This is the lower half of a flowmeter's pressure body, a straight vertical pipe section. Take its lower end as zero.

- At 0 it joins an end collar, and at 254 mm a second tube. Both neighbours are 316, 120.65 mm outside and 114 mm inside at the joint. The joints must be as strong as the wall.
- A metering insert hangs inside. Its rim is 113.9 mm across and 4 mm high, with its top at 242 mm. Under the rim the insert slopes inward at 25° to the axis, and it is at most 106 mm wide below that.
- A loose flange with a 124 mm bore must slide along the outside.

Proof pressure is 24 bar. The liquid is water-based, corrosive and up to 100 °C. Quantity: 2,000 a year.

Stock 316 tube, 120.65 mm outside with a 4 mm wall, matches the neighbours and needs no turning along its length. The flange keeps 3.35 mm of play on the diameter.

A raw tube bore is no seat, so only the ends are bored, to 114 mm. The lower one is 6 mm deep, enough to line up with the collar. The upper one is 16 mm deep: 12 mm down to the insert's top plus 4 mm for its rim. Each bore runs out at 25°, so the upper one also gives the insert's slope something to rest on. The seat is close to the end, within easy reach of a boring bar.

Boring leaves 3.325 mm of wall. At 24 bar that means 2.4 × 117.3 / (2 × 3.325) = 42 MPa, which is low for 316.

Both ends have a 2.5 mm outside bevel, leaving a root of about 0.8 mm, so a butt weld can fuse the whole wall.

CAD program (CadQuery, mm):

```python
"""Inlet tube. Its upper end bore is the cone's seat."""

from math import radians, tan
import cadquery as cq

COLLAR_T = 18
COLLAR_NECK = 14
TUBE_D = 120.65  # 4 3/4 inch tube
SEAM_Z = 286
BEVEL = 2.5  # V for a butt weld through the whole wall, on a root face of 0.8
TUBE_WALL, END_BORE, END_BORE_L, RUN_OUT = 4, 114, 6, 25  # each end is bored to size, and runs out at this angle
CONE_DEPTH = 12
CONE_RIM = 4
TUBE_END = COLLAR_T + COLLAR_NECK
INLET_L = SEAM_Z - TUBE_END
CONE_SEAT = CONE_DEPTH + CONE_RIM

length = INLET_L
top_bore_l = CONE_SEAT

bore = TUBE_D / 2 - TUBE_WALL
run_out = (END_BORE / 2 - bore) / tan(radians(RUN_OUT))
pipe = (
    cq.Workplane("XZ")
    .polyline([
        (END_BORE / 2, 0), (TUBE_D / 2, 0), (TUBE_D / 2, length), (END_BORE / 2, length), (END_BORE / 2, length - top_bore_l),
        (bore, length - top_bore_l - run_out), (bore, END_BORE_L + run_out), (END_BORE / 2, END_BORE_L),
    ])
    .close()
    .revolve(360, (0, 0, 0), (0, 1, 0))
    .faces("<Z or >Z")
    .edges(cq.selectors.RadiusNthSelector(-1))
    .chamfer(BEVEL)
)

result = pipe
```
